Needed 4,000 times a year, this part closes the controller housing at the end of a drone's front arm against rain, and carries a radio antenna and a lamp; x runs outward and z up from where the rotor's axis crosses the arm's. The metal lower half ends at z = 0 up to x = 10, then falls to z = -20 at x = 23, and has M2.5 threads at x = -23 and -6, y = ±17; the arm's 24 mm tube comes in along x and ends at x = -14. At assembly a bead of silicone sealant is run round the seam and over the tube; it keeps the rain out, and peels for repair. The antenna's foot stands at x = 19.5, z = 32, with its lead below, under a cover whose mouth at z = 25 is 24.6 x 17.8 mm inside, centred on x = 17, and whose screw enters along x at z = 28.5; the lamp's lens, 11.6 mm wide and 32 mm high, is bonded on a flat front at x = 32, z = 1, and its lead enters at z = -9.5.

An antenna stands on this part, so it is plastic; glass-filled nylon is stiff enough for the screws and the tube's collar. It is moulded with 2 mm walls and parts on the seam.

Half a collar covers the tube, and a tower narrows upward to a neck 7 mm high. The antenna's cover slips over the neck with 0.1 mm of play on each side. The neck is hollow below a 1.5 mm top, with a 4 mm hole for the feeder. The front is flat and reaches down to z = -20, so the whole lens lies on one part and no seam runs behind it.

Each screw bears 6 mm above the seam, in a counterbored lug. The holes for the cover's screw and the lamp's lead run across the mould's pull. Drilling both in a jig saves two slides.

CAD program (build123d, mm):

```python
"""Pod cap."""

import math
from build123d import *

ADD, CUT, KEEP = Mode.ADD, Mode.SUBTRACT, Mode.INTERSECT
UP = (0, 0, 1)
AFT = (0, 1, 0)
RIGHT = (1, 0, 0)
SIDES = (1, -1)
DRAFT = 0.026  # 1.5 degrees, as a slope
CLEAR = {2: 2.4, 2.5: 2.9, 3: 3.4, 4: 4.5}  # clearance holes


def outline(corners, inset=0.0):
    """A sketch through corners (x, y) or (x, y, radius), anticlockwise, moved inward by inset."""
    marks = []
    for before, corner, after in zip([corners[-1], *corners], corners, [*corners[1:], corners[0]]):
        here = Vector(corner[:2])
        a, b = (here - Vector(before[:2])).normalized(), (Vector(after[:2]) - here).normalized()
        here += Vector(-a.Y - b.Y, a.X + b.X) * (inset / (1 + a.dot(b)))
        turn = math.atan2(a.cross(b).Z, a.dot(b))
        if len(corner) > 2 and corner[2]:
            radius = max(corner[2] - inset * math.copysign(1, turn), 0.3)
            run = radius * math.tan(abs(turn) / 2)
            marks.append((here - a * run, here + (b - a).normalized() * radius * (1 / math.cos(turn / 2) - 1), here + b * run))
        else:
            marks.append((here,))
    edges = []
    for mark, following in zip(marks, [*marks[1:], marks[0]]):
        edges += [Edge.make_three_point_arc(*mark)] if len(mark) == 3 else []
        edges.append(Edge.make_line(mark[-1], following[0]))
    return Face(Wire(edges))


def oblong(x0, x1, y0, y1, radius=0):
    return [(x0, y0, radius), (x1, y0, radius), (x1, y1, radius), (x0, y1, radius)]


def facing(at, along):
    return Plane(origin=at, z_dir=along)


def pad(plane, corners, z0, z1, mode=ADD):
    """An outline extruded from z0 to z1 above a plane."""
    return extrude(plane.offset(z0) * outline(corners), z1 - z0, dir=plane.z_dir, mode=mode)


def lofted(plane, sections, mode=ADD):
    """A ruled loft through sections (height, corners, inset)."""
    return loft([plane.offset(z) * outline(corners, inset) for z, corners, inset in sections], ruled=True, mode=mode)


def drafted(plane, corners, levels, mode=ADD):
    """One outline with draft and chamfers: levels are (height, inset)."""
    return lofted(plane, [(z, corners, inset) for z, inset in levels], mode)


def between(a, b, share):
    """A size, corner or section a share of the way from a to b."""
    return [between(u, v, share) for u, v in zip(a, b)] if isinstance(a, (list, tuple)) else a + (b - a) * share


def turned(plane, profile, mode=ADD):
    """A profile of (radius, height) or (radius, height, fillet) revolved about a plane's normal."""
    upright = Plane(plane.origin, x_dir=plane.x_dir, z_dir=-plane.y_dir)
    return revolve(upright * outline(profile), Axis(plane.origin, plane.z_dir), mode=mode)


def post(at, along, d, length, slope=0.0, mode=ADD):
    """A round boss, pin or hole, d across at its start; it widens by slope on each side."""
    return turned(facing(at, along), [(0, 0), (d / 2, 0), (d / 2 + slope * length, length), (0, length)], mode)


def drilled(at, along, d, depth, **more):
    return {"at": tuple(Vector(at)), "along": tuple(Vector(along)), "d": d, "depth": depth, **more}


def drill(holes):
    """Cuts holes as a drill, reamer, tap and countersink leave them; threads stand at their major diameter."""
    tools = []
    for hole in holes:
        r, deep = hole.get("ream", hole["d"]) / 2, hole["depth"]
        mouth = hole.get("countersink", hole.get("tap", 2 * r)) / 2
        steps = [(r, mouth - r)] if "countersink" in hole else [(mouth, hole["tap_depth"]), (r, hole["tap_depth"])] if "tap" in hole else []
        above = [(0, -1), (mouth + 1, -1)] if "countersink" in hole else [(0, -0.6), (mouth, -0.6)]
        profile = [*above, *steps, (r, deep), (0, deep + 0.6 * r)]
        tools.append(turned(facing(hole["at"], hole["along"]), profile, Mode.PRIVATE))
    add(tools, mode=CUT)


FRONT = Plane.XZ  # sketches in x and z; heights run forward, along -y
TUBE_D = 24
WALL = 2
GLUE = 0.1  # play of a bonded seat
POD_HALF = 14.5
TOWER_Z = 25
NECK_Z = 32
CLAMP_START = -36
FRONT_LUGS = (-23, -6)
LUG_Y = 17
LUG_R = 3.7
LUG_SEAT = 6
SEAM = [(-60, 0), (10, 0), (23, -20), (60, -20)]  # x, z
LAMP_SLOPE = 0.06
LAMP_Z = 1
ANTENNA_X = 19.5
NECK_SCREW_Z = 28.5


def pod_front(z):
    return 32.3 - LAMP_SLOPE * z


def pod_plan(back, front, half, nose, radius=3):
    """A section of the pod: straight flanks, which narrow to the lamp's face."""
    cheek = min(8.5, (front - back) / 4)
    right = [(back, -half, radius), ((max(back, -6) + radius + front - cheek) / 2, -half, 2 * half), (front - cheek, -half + (half - nose) * 0.25, 2), (front, -nose, 1)]
    return [*right, *((x, -y, r) for x, y, r in right[::-1])]


def seam_side(side, mode=CUT):
    """All that lies above (1) or below (-1) the seam of mount and cap."""
    corners = [*SEAM, (SEAM[-1][0], side * 60), (SEAM[0][0], side * 60)]
    return pad(FRONT, corners[::side], -45, 45, mode)


def clamp_round(side, end):
    """Half of the collar round the tube; its end has draft."""
    with BuildPart() as collar:
        post((CLAMP_START, 0, 0), RIGHT, 2 * POD_HALF - 0.4, end - CLAMP_START)
        pad(FRONT, [(CLAMP_START, 0), (CLAMP_START + 20 * DRAFT, side * 20), (end, side * 20), (end, 0)][::-side], -20, 20, KEEP)
    return collar.part


def lug(x, side, levels):
    return drafted(Plane.XY, oblong(x - LUG_R, x + LUG_R, *sorted((side * 8, side * (LUG_Y + LUG_R))), LUG_R - 0.2), levels)


TOWER_PLAN = pod_plan(3, pod_front(TOWER_Z), 10.5, 6)
NECK_PLAN = pod_plan(3.6, pod_front(NECK_Z), 10, 5.6)


def pod_upper(inset=0.0, mode=ADD):
    rows = [(SEAM[-1][1] - 1, pod_plan(-1, pod_front(SEAM[-1][1] - 1), POD_HALF + 0.2, 7.2)), (0, pod_plan(0, pod_front(0), POD_HALF - 0.1, 6.8)), (TOWER_Z - inset, TOWER_PLAN)]
    return lofted(Plane.XY, [(z, plan, inset) for z, plan in rows], mode)


def neck(grow=0.0, mode=ADD, more=0.0):
    """The spigot on which the antenna sits."""
    return lofted(Plane.XY, [(TOWER_Z, TOWER_PLAN, 1.7 - grow), (NECK_Z + more, between(TOWER_PLAN, NECK_PLAN, 1 + more / (NECK_Z - TOWER_Z)), 1.7 - grow)], mode)


def neck_room(grow=0.0, mode=CUT):
    return drafted(Plane.XY, oblong(9, 26, -5.5, 5.5, 3), [(TOWER_Z - WALL - 1, -grow), (NECK_Z - 1.5 + grow, 0.3 - grow)], mode)


LAMP = Plane((pod_front(LAMP_Z), 0, LAMP_Z), x_dir=AFT, z_dir=(1, 0, LAMP_SLOPE))
LAMP_WAY_Y = -10.5  # where the lamp's lead passes, along the lamp
CAP_HOLES = [drilled((5, 0, NECK_SCREW_Z), RIGHT, 1.8, 6), drilled(LAMP.from_local_coords((0, LAMP_WAY_Y, 0)), -LAMP.z_dir, 4, 3)]


def pod_cap_blank(lugs):
    with BuildPart() as cap:
        pod_upper()
        add(clamp_round(1, 9))
        for x in lugs:
            for side in SIDES:
                lug(x, side, [(0, 0), (LUG_SEAT + 4.5, 0.25)])
        pod_upper(WALL, CUT)
        neck()
        neck_room()
        post((CLAMP_START - 1, 0, 0), RIGHT, TUBE_D + GLUE, 6 - CLAMP_START, mode=CUT)
        seam_side(-1)
        for x in lugs:
            for side in SIDES:
                post((x, side * LUG_Y, LUG_SEAT), UP, 4.9, 8, DRAFT, CUT)
                post((x, side * LUG_Y, 0), UP, CLEAR[2.5], LUG_SEAT, mode=CUT)
        post((ANTENNA_X, 0, NECK_Z - 2), UP, 4, 2, mode=CUT)
    return cap.part


lugs = FRONT_LUGS

with BuildPart() as cap:
    add(pod_cap_blank(lugs))
    drill(CAP_HOLES)

result = cap.part
```
